Job: close the open side of a robot's upper arm, over the elbow servo and the wiring. Students grip the arm here to guide it; the cover carries no other load. 4,000 a year, indoors.

Datum: the elbow axis (z, toward the forearm) at y = 0; the shoulder axis is parallel at y = −110.4.

- Outer skin to continue: 48.5 mm wide and 45 mm deep near the elbow, 49.5 and 46 mm near the shoulder. End radii 22.8 mm and 24.6 mm.
- The arm's edge: along z = 0, swinging to z = 15 at the elbow end and 16 at the shoulder end. Its lip is 1.5 mm high, 1.25 mm inside the skin.
- Bosses, 4.8 mm with 1.7 mm holes: (0, 16.7) ending at z = 8, and (0, −128.9) ending at z = 11.
- Inside: the servo fills y −35 to 10 and reaches z = −13. A loose lead lies in the tube down to z = −7.

This is a half shell 158 mm long that a hand squeezes. I mould it in ABS, 2.4 mm thick, with two cross ribs in the free middle at y = −45 and −68. They are 1.2 mm thick at the tip and end at z = −12.5. That keeps them more than 5 mm from the lead and clear of the servo's tail.

The edge follows the arm's seam with a 0.15 mm gap along z. Square to the edge, the steep swings leave less: 0.08 mm at the shoulder end and 0.05 mm at the elbow end. The edge is rebated over the lip, so a squeeze cannot push the long sides in past the arm's skin. The lip does not hold them outward; there only the cover's own stiffness, with its ribs, keeps them in line.

Each end has a screw, since one would leave the far end loose. The heads sit in deep 4.4 mm holes, out of a hand's way, on 1.5 mm lands. Short collars fit round the arm's bosses and centre both ends. The holes run along z, the way the mould opens, and are drafted to leave it.

The model, in FreeCAD:

```python
"""Upper arm cover."""

import math
import FreeCAD as App
import Part
from FreeCAD import Vector

UPPER_ARM_L = 110.4
WALL = 2.4
DRAFT_ANGLE, SKIN_DRAFT_ANGLE = 0.7, 1.2  # ribs and holes, then the skin: they taper to leave the mould
DRAFT, SKIN_DRAFT = math.tan(math.radians(DRAFT_ANGLE)), math.tan(math.radians(SKIN_DRAFT_ANGLE))
SEAM_GAP = 0.15
LIP_H, LIP_AT, LIP_PLAY = 1.5, 1.25, 0.15  # the body's lip under the cover: height, depth under the skin, play
CROOK, RUN_OUT = 3, 8  # radius inside an elbow; a skin is lofted this far past its ends, then cut square
SEAM_SWING = (-7, 5, 3, 15)  # along the link: the seam's S from the tube's middle to the barrel
LATE_SWING = (2, 10, 7, 15)  # where the tube is wider than the barrel, the seam keeps to the widest line for longer
RIBS_AT, RIB_T, RIB_H = (0.41, 0.62), 1.2, 10  # as shares of a link's length


class Elbow:
    def __init__(self, barrel, depth, width, mouth, lead, run, full, swing=SEAM_SWING):
        self.barrel, self.depth, self.width, self.mouth = barrel, depth, width, mouth
        self.lead, self.run, self.full, self.swing = lead, run, full, swing


UPPER_ARM_LOW = Elbow(49.2, 46, 49.5, 30, 16, 16, 0.70)
UPPER_ARM_TOP = Elbow(45.6, 45, 48.5, 36, 15, 16, 0.76, LATE_SWING)
CLEAR = 2.3
SINK = 4.4
BOSS = 4.8
SINK_WALL, SINK_FLOOR, SPIGOT = 1.2, 1.5, 1.2
COVER_SCREW_IN, COVER_BOSS_TOP, COVER_BOSS_LOW = 6.1, 8, 11  # in from the barrel's skin; z of the bosses' ends
FAR = 200


def rounds(place, d, start, end, draft=0):
    """A boss or hole along z, d across at start; with draft it widens toward end."""
    length = abs(end - start)
    base, way = Vector(place[0], place[1], start), Vector(0, 0, 1 if end > start else -1)
    if draft:
        return Part.makeCone(d / 2, d / 2 + draft * length, length, base, way)
    return Part.makeCylinder(d / 2, length, base, way)


def bezier(start, tip, end, full, t):
    a, b = start + (tip - start) * full, end + (tip - end) * full
    return start * (1 - t) ** 3 + a * (3 * t * (1 - t) ** 2) + b * (3 * t * t * (1 - t)) + end * t ** 3


def ease(t):
    return t * t * (3 - 2 * t)


def elbow_rows(elbow, wall):
    """Rows from the mouth round the bend: (point inside the bend, point outside it, half width, where it is widest)."""
    radius = lambda z: elbow.barrel / 2 - wall - SKIN_DRAFT * z
    h, crook, mouth, rows = elbow.depth / 2 - wall, CROOK + wall, elbow.mouth + RUN_OUT, []
    for t in (k / 7 for k in range(7, 0, -1)):
        near, far = h + crook + (mouth - h - crook) * t ** 1.3, elbow.lead + (mouth - elbow.lead) * t
        rows.append((Vector(0, -radius(near), near), Vector(0, radius(far), far), radius((near + far) / 2), 0.5))
    for t in (k / 12 for k in range(13)):
        inner = bezier(Vector(0, -radius(h + crook), h + crook), Vector(0, -radius(h), h), Vector(0, -radius(h) - crook, h), 0.6, t)
        outer = bezier(Vector(0, radius(elbow.lead), elbow.lead), Vector(0, radius(-h / 2), -h), Vector(0, -elbow.run, -h), elbow.full, t)
        widest = (abs(1 - outer.y / inner.y) ** 14 + abs(1 - outer.z / inner.z) ** 14) ** (-1 / 14)  # it follows the two axes
        rows.append((inner, outer, radius((inner + (outer - inner) * widest).z) + (elbow.width - elbow.barrel) / 2 * ease(t), widest))
    return rows


def tube_rows(a, b, steps, pace):
    spots = [k / steps for k in range(1, steps)]
    return [(a[0] + (b[0] - a[0]) * pace(t), a[1] + (b[1] - a[1]) * t, a[2] + (b[2] - a[2]) * ease(t), 0.5) for t in spots]


def spline(points, start, end):
    """A cubic spline through points at the parameters 0, 1, 2 and so on, with these derivatives at its ends."""
    first, last = points[0] + start * (1 / 3), points[-1] - end * (1 / 3)
    spans = len(points) - 1
    weights = [(3 / 12, 7 / 12, 2 / 12)] + [(2 / 12, 8 / 12, 2 / 12)] * (spans - 3) + [(2 / 12, 7 / 12, 3 / 12)]
    steps, g, f = [], first, 0
    for point, (a, b, c) in zip(points[1:-1], weights):  # each pole is g - f * the next pole
        pivot = b - a * f
        g, f = (point - g * a) * (1 / pivot), c / pivot
        steps.append((g, f))
    poles = [points[-1], last]
    for g, f in reversed(steps):
        poles.append(g - poles[-1] * f)
    poles += [first, points[0]]
    poles.reverse()
    curve = Part.BSplineCurve()
    curve.buildFromPolesMultsKnots(poles, [4] + [1] * (spans - 1) + [4], [float(k) for k in range(spans + 1)], False, 3)
    return curve


def half_section(inner, outer, half, widest):
    middle, turns = inner + (outer - inner) * widest, [math.pi * k / 12 for k in range(13)]
    points = [middle + ((inner if t < math.pi / 2 else outer) - middle) * abs(math.cos(t)) + Vector(half * math.sin(t), 0, 0) for t in turns]
    across = Vector(half * turns[1], 0, 0)
    return Part.Wire([spline(points, across, across * -1).toShape()])


def mirrored(shape):
    return shape.mirror(Vector(0, 0, 0), Vector(1, 0, 0))


def skin(wall=0):
    """The link's outer body; with a wall, the room inside it, which runs out through its open ends."""
    rows = elbow_rows(UPPER_ARM_TOP, wall)
    flip = lambda p: Vector(0, -UPPER_ARM_L - p.y, p.z)
    low = [(flip(inner), flip(outer), *rest) for inner, outer, *rest in reversed(elbow_rows(UPPER_ARM_LOW, wall))]
    rows += tube_rows(rows[-1], low[0], 10, lambda t: 0.15 * t + 0.85 * ease(t)) + low
    sections = [half_section(*row) for row in rows]
    right = Part.makeLoft(sections, False, False, False, 8).Faces[0]
    ends = [Part.Face(Part.Wire([s.Edges[0], mirrored(s).Edges[0]])) for s in (sections[0], sections[-1])]
    shell = Part.makeCompound([right, mirrored(right), *ends])
    shell.sewShape()
    tube = Part.Solid(shell.Shells[0])
    tube.fix(1e-6, 1e-6, 1e-3)
    past = 1 if wall else 0
    for y, elbow in ((0, UPPER_ARM_TOP), (-UPPER_ARM_L, UPPER_ARM_LOW)):
        z = elbow.mouth + past
        tube = tube.cut(Part.makeBox(FAR, elbow.barrel, FAR - z, Vector(-FAR / 2, y - elbow.barrel / 2, z)))
    return tube


def body_side(shift=0):
    """All that lies on the body's side of the seam, with the seam moved toward the cover by shift."""
    swing = lambda elbow: list(zip(elbow.swing, (-shift, -shift, elbow.lead - shift, elbow.lead - shift)))
    top = [Vector(-FAR, y, z) for y, z in swing(UPPER_ARM_TOP)]
    low = [Vector(-FAR, -UPPER_ARM_L - y, z) for y, z in swing(UPPER_ARM_LOW)]
    top_seam, low_seam = Part.BezierCurve(), Part.BezierCurve()
    top_seam.setPoles(top)
    low_seam.setPoles(low)
    back = Part.makePolygon([
        top[3],
        Vector(-FAR, FAR, top[3].z),
        Vector(-FAR, FAR, FAR),
        Vector(-FAR, -FAR, FAR),
        Vector(-FAR, -FAR, low[3].z),
        low[3],
    ])
    outline = Part.Wire([top_seam.toShape(), *back.Edges, low_seam.toShape(), Part.LineSegment(low[0], top[0]).toShape()])
    return Part.Face(outline).extrude(Vector(2 * FAR, 0, 0))


def cross_ribs():
    """Two ribs across the link's tube, to be taken out of its room."""
    ribs = []
    for y in (-UPPER_ARM_L * share for share in RIBS_AT):
        tip, root = RIB_H - UPPER_ARM_TOP.depth / 2, -UPPER_ARM_TOP.depth
        half = RIB_T / 2 + DRAFT * abs(root - tip)
        outline = [(y - RIB_T / 2, tip), (y + RIB_T / 2, tip), (y + half, root), (y - half, root), (y - RIB_T / 2, tip)]
        profile = Part.makePolygon([Vector(-UPPER_ARM_TOP.width, a, b) for a, b in outline])
        ribs.append(Part.Face(profile).extrude(Vector(2 * UPPER_ARM_TOP.width, 0, 0)))
    return ribs


# (place, z of the boss's end) for each screw that goes in along a joint's axis
cover_bosses = [
    ((0, UPPER_ARM_TOP.barrel / 2 - COVER_SCREW_IN), COVER_BOSS_TOP),
    ((0, -UPPER_ARM_L - UPPER_ARM_LOW.barrel / 2 + COVER_SCREW_IN), COVER_BOSS_LOW),
]

sunk = SINK + 2 * SINK_WALL
room = skin(WALL)
for place, end in cover_bosses:  # a collar centres the cover on the body's boss
    collar = rounds(place, sunk + 0.4, end + SPIGOT, -FAR / 4, DRAFT)
    collar = collar.cut(rounds(place, BOSS + 0.3, end, end + SPIGOT, 0.1))
    room = room.cut(collar)
for rib in cross_ribs():
    room = room.cut(rib)

cover = skin().cut(room)
cover = cover.cut(body_side(SEAM_GAP))
cover = cover.cut(skin(LIP_AT - LIP_PLAY).common(body_side(LIP_H + SEAM_GAP)))
for place, end in cover_bosses:
    cover = cover.cut(rounds(place, CLEAR, end + 0.1, end - 2 * SINK_FLOOR))
    cover = cover.cut(rounds(place, SINK, end - SINK_FLOOR, -UPPER_ARM_TOP.depth, DRAFT))

result = cover
Part.show(result)
```
